A grinder's table is drawn along its ways by a rack, and this part carries the gearmotor's torque to that rack through the wall of the base. Measured inward from the wall's outer face, where the motor's flange sits, the rack lies between 240 and 280 mm. It is module 4, 20 degrees, with its pitch line 52 mm from the drive axis. Two bronze bushes of 45 mm bore stand at 0 to 50 and 130 to 180 mm, the inner one flush with the wall's inside; the part goes in from the rack's side. The motor's shaft, 25.02 mm across for a press fit in a 25 mm bore, with an 8 x 7 x 70 key, reaches in 80 mm and gives 200 N m at 11.6 rpm. Coolant and grit splash the rack's end. We need 40 a year.

The pitch line asks for 104 / 4 = 26 teeth. The tooth force is 200 / 0.052 = 3.85 kN, or 4.1 kN with the separating force. It acts 105 mm beyond the middle of the inner bush, so the journal there bends under 430 N m: 48 N/mm² in solid 45 mm steel.

That is why the motor's socket stops 90 mm in, well short of the inner bush. Head and journal are one piece of C45, turned and hobbed, so no joint sits in the overhang. The teeth are induction-hardened against grit, and the journal is ground to 44.95 mm for the bushes.

The toothed head is 40 mm wide, like the rack. A 60 mm neck joins it to the journal, and its shoulder runs 0.2 mm off the inner bush. The other end stops 0.2 mm short of the motor's flange. Bush and flange both stop the part only outward, toward the motor; inward nothing but the press fit on the motor's shaft, 0.02 mm tight, keeps it from wandering out of mesh.

The model, in CadQuery:

```python
"""Traverse pinion. z = 0 is the outer face of the base's wall and z points outward, so depths into the base are negative."""

from math import acos, atan2, cos, degrees, hypot, pi, radians, sin, tan
import cadquery as cq

WIDTH = 1060
VEE_Y = 945
VEE_BEAM = VEE_Y - 65
STUB_L = 80
RACK_MODULE = 4
RACK_Y = 800
RACK_W = 40
TRAVERSE_TEETH = 26
TRAVERSE_FACE = (RACK_Y - WIDTH - RACK_W / 2, RACK_Y - WIDTH + RACK_W / 2)
BACKLASH = 0.08
TRAVERSE_SOCKET = (-STUB_L - 2, -STUB_L - 10)
KEYS = {25: (8, 7, 4)}  # DIN 6885


def polar(r, angle):
    return r * cos(radians(angle)), r * sin(radians(angle))


def gear_outline(module, teeth, phase=0, backlash=BACKLASH, addendum=1):
    """Involute teeth of 20 degrees with the root fillets that a hob leaves, one of them centred at the angle phase; backlash in modules."""
    pitch, slope, step, nose = module * teeth / 2, tan(radians(20)), 360 / teeth, 0.2 * module
    base, root, tip = pitch * cos(radians(20)), pitch - 1.25 * module, pitch + addendum * module
    corner = module * (pi / 2 + backlash) / 2 - (pitch - root) * slope - nose * tan(radians(35))

    def flank(r):
        roll = acos(min(base / r, 1))
        return r, degrees((pi / 2 - backlash) / teeth + slope - radians(20) - tan(roll) + roll)

    def fillet_at(lean):
        rolled, (down, aside) = (pitch - root - nose) * tan(radians(lean)), polar(nose, lean)
        return hypot(root + nose - down, rolled + aside), step / 2 - degrees(atan2(rolled + aside, root + nose - down) + (corner - rolled) / pitch)

    foot = fillet_at(70)[0]
    side = [fillet_at(0), fillet_at(48), flank(foot), flank((foot + tip) / 2), flank(tip)]
    tooth = [(r, -a) for r, a in side] + [(tip, 0)] + side[::-1] + [(root, step / 2)]
    points = [polar(r, phase + step * k + a) for k in range(teeth) for r, a in tooth]

    # Each arc runs through one point to the next but one
    outline = cq.Workplane("XY", origin=(0, 0, TRAVERSE_FACE[0])).moveTo(*points[0])
    for middle, end in zip(points[1::2], points[2::2] + points[:1]):
        outline = outline.threePointArc(middle, end)
    return outline.close()


def shaft(d, zs):
    """A cylinder along z with a chamfer on its upper edge."""
    return cq.Workplane("XY", origin=(0, 0, zs[0])).circle(d / 2).extrude(zs[1] - zs[0]).faces(">Z").edges().chamfer(1)


# Toothed rim
teeth = gear_outline(RACK_MODULE, TRAVERSE_TEETH, 90, addendum=1.1).extrude(RACK_W)
pinion = (
    cq.Workplane("XY", origin=(0, 0, TRAVERSE_FACE[0]))
    .circle(RACK_MODULE * (TRAVERSE_TEETH + 2) / 2)
    .extrude(RACK_W)
    .faces("|Z").edges().chamfer(1)
    .intersect(teeth)
)

# Collar and journal
shoulder = VEE_BEAM - 0.2 - WIDTH
pinion = pinion.union(shaft(60, (TRAVERSE_FACE[1], shoulder))).union(shaft(44.95, (shoulder, -0.2)))

# Socket with its keyway
bore = 25
width, height, depth = KEYS[bore]
socket = cq.Workplane("XY").circle(bore / 2).extrude(TRAVERSE_SOCKET[1])
keyway = cq.Workplane("XY").box(
    bore / 2 - depth + height + 0.3, width, -TRAVERSE_SOCKET[0], centered=(False, True, False)
).translate((0, 0, TRAVERSE_SOCKET[0]))

result = pinion.cut(socket).cut(keyway)
```
